- Houses the four finger drives of a prosthetic hand and carries the plate on which the fingers stand.
- Datum: the centre of that plate's rear face, slanted 12° across the hand, at the height of the wrist axis.
- Plate: three M3 screws, 13 mm behind the axis, at centre and 19.5 mm either side.
- Drives: 19.5 mm apart, 6.5 mm behind the axis. Their mounting faces lie 24.2, 28.4, 35.5 and 39.6 mm toward the wrist, index to little finger.
- Each drive: a 12 mm thrust bearing ending 10 mm ahead of its mounting face, then an 8 mm slider; two M2 screws, 3.3 mm either side and 7.4 mm behind its axis. Its set screw, 3.7 mm ahead of the mounting face, is tightened from the palm side.
- Pull on each bearing: up to 910 N.
- Below: a floor 16.5 mm behind the axis, with four M3 screws 19.5 mm off centre: 10.6 and 19.6 mm toward the wrist on the index side, 18.6 and 31.6 mm on the little-finger side. The walls are 73 mm apart.
- The palm cover's screw passes through on the centreline, 14.6 mm toward the wrist. The cover's boss round it, 7 mm across, reaches in from the palm side and ends 10.5 mm behind the axis.
- Above: the palm cover leaves room up to 0.5 mm above the axis, but over the 18 mm next to the plate only up to 1.5 mm behind it. Its corners are rounded at 6.1 mm.
- Need: 200 a year.

Four bearings pull at up to 910 N each while four sliders must run true, so this is one solid piece of milled 6061-T6, anodised. All four drive seats are bored in one set-up, which keeps them parallel.

The rear is stepped to follow the four mounting faces and the front is slanted for the plate. Each seat is 12.1 mm for the bearing, then 8 mm as the slider's guide. The shoulder between them has 65 mm² and takes the pull at 14 MPa. A 2 mm hole into each seat lets a key reach the screw that clamps the drive to its motor.

The block is 72.2 mm wide and 16.9 mm high, with its shoulders rounded at 6 mm for the palm. Between the bores I mill three pockets, 5.6 mm wide and 10.9 mm deep. They save weight and leave 6 mm of metal below, so the floor screws' threads can be tapped through. The wall from pocket to bearing seat is 0.9 mm; the pull runs along it and doesn't press on it.

The part in CadQuery (millimetres):

```python
"""Chassis. The origin lies on the wrist axis, 115.6 mm from the brief's datum toward the wrist. The fingers lie toward -x, the index side toward +y, the palm toward +z."""

import math
import cadquery as cq

TAP = {1.6: (0.35, 1.25), 2: (0.4, 1.6), 2.5: (0.45, 2.05), 3: (0.5, 2.5), 4: (0.7, 3.3), 5: (0.8, 4.2), 6: (1, 5)}  # ISO coarse: pitch, tap drill
CLEAR = {1.6: 1.8, 2: 2.4, 2.5: 2.9, 3: 3.4, 4: 4.5, 5: 5.5, 6: 6.6}  # ISO 273 medium
FLOOR_TOP = -16.5
PLATE_X, PLATE_SLANT, PLATE_T = -115.6, 12, 3.5
PLATE_SCREWS = (-19.5, 0, 19.5)
PLATE_SCREW_Z = -13
CHASSIS_W = 72.2
CHASSIS_TOP = 0.4
CHASSIS_ROUND = 6
CHASSIS_CORNER = 3.2
CHASSIS_NOSE = (18.3, -1.6)  # length and top of its front, which lies lower under the palm cover
CHASSIS_SCREWS = [(-97, -19.5), (-84, -19.5), (-105, 19.5), (-96, 19.5)]
CHASSIS_POCKETS, POCKET_W, POCKET_DEEP = [(-95.5, -19.5, 28), (-101.5, 0, 24), (-105.5, 19.5, 24)], 5.6, 10.9  # x, y, length
COVER_SCREWS = [(-101, 0), (-32, -12)]
COVER_BOSS_SEAT = 7.5
FINGER_PITCH, KNUCKLE_Z = 19.5, -11
LONG_MOUNT, SHORT_MOUNT = 16.5, 13.5
MOUNTS = [LONG_MOUNT, LONG_MOUNT, SHORT_MOUNT, SHORT_MOUNT]
MOTOR_PLATE_T = 2
MOTOR_PLATE_SCREWS = (3.3, 7.4)
DRIVE_Z, MOTOR_X = 4.5, 52.5  # from the knuckle
SET_SCREW_Z = 5.7
BEARING_W = 4.5
BEARING_Z = 7.5
BEARING_SEAT = 12.1
KEY_WAY = 2
GUIDE_D = 8


def sin(degrees):
    return math.sin(math.radians(degrees))


def cos(degrees):
    return math.cos(math.radians(degrees))


def tan(degrees):
    return math.tan(math.radians(degrees))


def turned(*profile):
    """A solid about z from its half section, (radius, z)."""
    return cq.Workplane("XZ").polyline(profile).close().revolve(360, (0, 0, 0), (0, 1, 0))


def tap_drill_depth(d, depth):
    return round(depth + 2 * TAP[d][0], 1)


def tapped(d, depth):
    """A blind tapped hole with the rest of its tap drill."""
    r, core, end = d / 2, TAP[d][1] / 2, tap_drill_depth(d, depth)
    return turned((0, 0), (r, 0), (r, -depth), (core, -depth), (core, -end), (0, -end - 0.6 * core))


PLATE_IN_HAND = cq.Plane(
    origin=(PLATE_X, 0, 0),
    xDir=(sin(PLATE_SLANT), -cos(PLATE_SLANT), 0),
    normal=(-cos(PLATE_SLANT), -sin(PLATE_SLANT), 0),
)  # its rear face; y is the hand's z
FINGER_Y = [FINGER_PITCH * (1.5 - k) for k in range(4)]
KNUCKLE_X = [PLATE_X - PLATE_T / cos(PLATE_SLANT) - y * tan(PLATE_SLANT) - mount for y, mount in zip(FINGER_Y, MOUNTS)]
DRIVES = [
    cq.Plane(origin=(x + MOTOR_X, y, KNUCKLE_Z + DRIVE_Z), xDir=(0, 1, 0), normal=(-1, 0, 0))
    for x, y in zip(KNUCKLE_X, FINGER_Y)
]
MOTOR_PLATE_HOLES = [(side * MOTOR_PLATE_SCREWS[0], MOTOR_PLATE_SCREWS[1]) for side in (-1, 1)]
PLATE_SCREW_DEEP = 5.8


def drive_seat(*holes):
    """What a drive needs of its housing: bearing seat, guide bore, tapped holes for its plate, the key's way."""
    seat = turned(
        (0, MOTOR_PLATE_T),
        (BEARING_SEAT / 2 + 0.3, MOTOR_PLATE_T),
        (BEARING_SEAT / 2, MOTOR_PLATE_T + 0.3),
        (BEARING_SEAT / 2, BEARING_Z + BEARING_W),
        (GUIDE_D / 2, BEARING_Z + BEARING_W),
        (GUIDE_D / 2, 50),
        (0, 50),
    )
    screw = tapped(2, PLATE_SCREW_DEEP).rotate((0, 0, 0), (1, 0, 0), 180)
    for x, y in holes:
        seat = seat.union(screw.translate((x, y, MOTOR_PLATE_T)))
    key_way = cq.Workplane("XZ", origin=(0, 0, SET_SCREW_Z)).circle(KEY_WAY / 2).extrude(12)
    return seat.union(key_way)


PLATE_CHASSIS_HOLES = [(-y / cos(PLATE_SLANT), PLATE_SCREW_Z) for y in PLATE_SCREWS]
CHASSIS_THREAD_DEEP = 7.5
CHASSIS_STEPS = [x + MOTOR_X - MOTOR_PLATE_T for x in KNUCKLE_X]

# Slanted in front like the knuckle plate, stepped behind for the four motors.
edges = [CHASSIS_W / 2, FINGER_PITCH, 0, -FINGER_PITCH, -CHASSIS_W / 2]
steps = [(x, y) for k, x in enumerate(CHASSIS_STEPS) for y in edges[k:k + 2]]
front = [(PLATE_X - y * tan(PLATE_SLANT), y) for y in (edges[-1], edges[0])]

chassis = (
    cq.Workplane("XY", origin=(0, 0, FLOOR_TOP))
    .polyline(steps + front)
    .close()
    .extrude(CHASSIS_TOP - FLOOR_TOP)
    .edges("|Z")
    .filter(lambda e: any(math.dist((e.Center().x, e.Center().y), corner) < 0.01 for corner in steps[1:-1:2]))
    .fillet(CHASSIS_CORNER)
    .faces(">Z")
    .edges(">Y or <Y")
    .fillet(CHASSIS_ROUND)  # shoulders rounded to the palm cover
)

nose = (
    cq.Workplane(PLATE_IN_HAND)
    .workplane(offset=-CHASSIS_NOSE[0])
    .moveTo(0, CHASSIS_NOSE[1] + 5)
    .rect(200, 10)
    .extrude(CHASSIS_NOSE[0] + 10)
)
chassis = chassis.cut(nose)

seat = drive_seat(*MOTOR_PLATE_HOLES).val()
for drive in DRIVES:
    chassis = chassis.cut(cq.Workplane(obj=seat.moved(drive.location)))

top = cq.Workplane("XY", origin=(0, 0, CHASSIS_TOP))
for x, y, long in CHASSIS_POCKETS:
    chassis = chassis.cut(top.moveTo(x, y).slot2D(long, POCKET_W).extrude(-POCKET_DEEP))
chassis = chassis.cut(top.moveTo(*COVER_SCREWS[0]).circle(COVER_BOSS_SEAT / 2).extrude(-POCKET_DEEP))

plate_screw = tapped(3, CHASSIS_THREAD_DEEP).val()
for x, y in PLATE_CHASSIS_HOLES:
    chassis = chassis.cut(cq.Workplane(obj=plate_screw.moved(PLATE_IN_HAND.location * cq.Location((x, y, 0)))))

floor = cq.Workplane("XY", origin=(0, 0, FLOOR_TOP))
chassis = chassis.cut(floor.pushPoints(CHASSIS_SCREWS).circle(3 / 2).extrude(12))  # tapped through into the pockets
chassis = chassis.cut(floor.moveTo(*COVER_SCREWS[0]).circle(CLEAR[3] / 2).extrude(12))

result = chassis
```
